A turntable's slewing bearing must stand 18 mm above the deck that carries it, so that its teeth line up with the pinion. Design the ring that goes between.

Datums are the turning axis and the deck's face. The deck has a milled recess 2 mm deep, 608 mm outside and 466 mm inside. The bearing's fixed race has a 500 mm bore and is held by eighteen M16 screws, evenly spaced on a 550 mm circle from 0 degrees, which go on into the deck. Grease comes up through the deck at two places on that same circle, at 90 and 270 degrees, and must reach the race. The ring has to centre the bearing on the deck.

It passes on 41 kN of weight when level. Tilted, it sees up to 18 kN m of overturning, and past upright up to 29 kN of pull. Our lathes stop at 500 mm. We build 20 a year.

Two centrings have to agree here: the deck's recess and the bearing's bore. The ring's rim, 607.7 mm across, drops into the recess with 0.3 mm of play. A spigot of 499.9 mm stands 4 mm into the bore with 0.1 mm.

From the recess to the bearing's face is 2 + 18 = 20 mm, and the spigot makes it 24 mm in all. The bore is 476 mm. The screws keep the ring squeezed between two flat faces, so S235 is enough.

At this size it can't be turned. A laser-cut blank is milled on both faces, half at a time, with clamping screws in the half that isn't being cut.

Eighteen 17.5 mm holes let the bearing's screws through to the deck. Two 6 mm holes on the same circle pass the grease. The steel stays unpainted, since paint would upset the fits.

The model, in CadQuery:

```python
"""Table seat."""

import cadquery as cq

RING_FIT = 0.1
CLEAR = {4: 4.5, 5: 5.5, 6: 6.6, 8: 9, 10: 11, 12: 13.5, 16: 17.5, 20: 22}  # ISO 273 medium

RECESS, SEAT_H, SPIGOT, SEAT_PILOT = 2, 18, 4, 10  # the deck's recess is H8, cut after welding and stress relief
GREASE_WAY = 6

# The table's slewing ring: diameters, and the screws of its inner race
BORE, INNER_CIRCLE, RACE = 500, 550, 616
INNER_COUNT, START, PORT_ANGLE = 18, 0, 90
RIM_FIT = 0.3

r0, r1, pilot, top, c = (BORE - 24) / 2, (RACE - 8 - RIM_FIT) / 2, (BORE - RING_FIT) / 2, SEAT_H + SPIGOT, 0.5

# The half section, from (radius, height) corners
seat_profile = [
    (r0, -RECESS),
    (r1 - c, -RECESS),
    (r1, c - RECESS),
    (r1, SEAT_PILOT - RECESS),
    (r1 - 1, SEAT_PILOT - RECESS),
    (r1 - 1, SEAT_H),
    (pilot, SEAT_H),
    (pilot, top - c),
    (pilot - c, top),
    (r0, top),
]

result = (
    cq.Workplane("XZ")
    .polyline(seat_profile)
    .close()
    .revolve(360, (0, 0, 0), (0, 1, 0))
    .copyWorkplane(cq.Workplane("XY", origin=(0, 0, top)))
    .polarArray(INNER_CIRCLE / 2, START, 360, INNER_COUNT)
    .hole(CLEAR[16])
    .copyWorkplane(cq.Workplane("XY", origin=(0, 0, top)))
    .polarArray(INNER_CIRCLE / 2, PORT_ANGLE, 360, 2)
    .hole(GREASE_WAY)
)
```
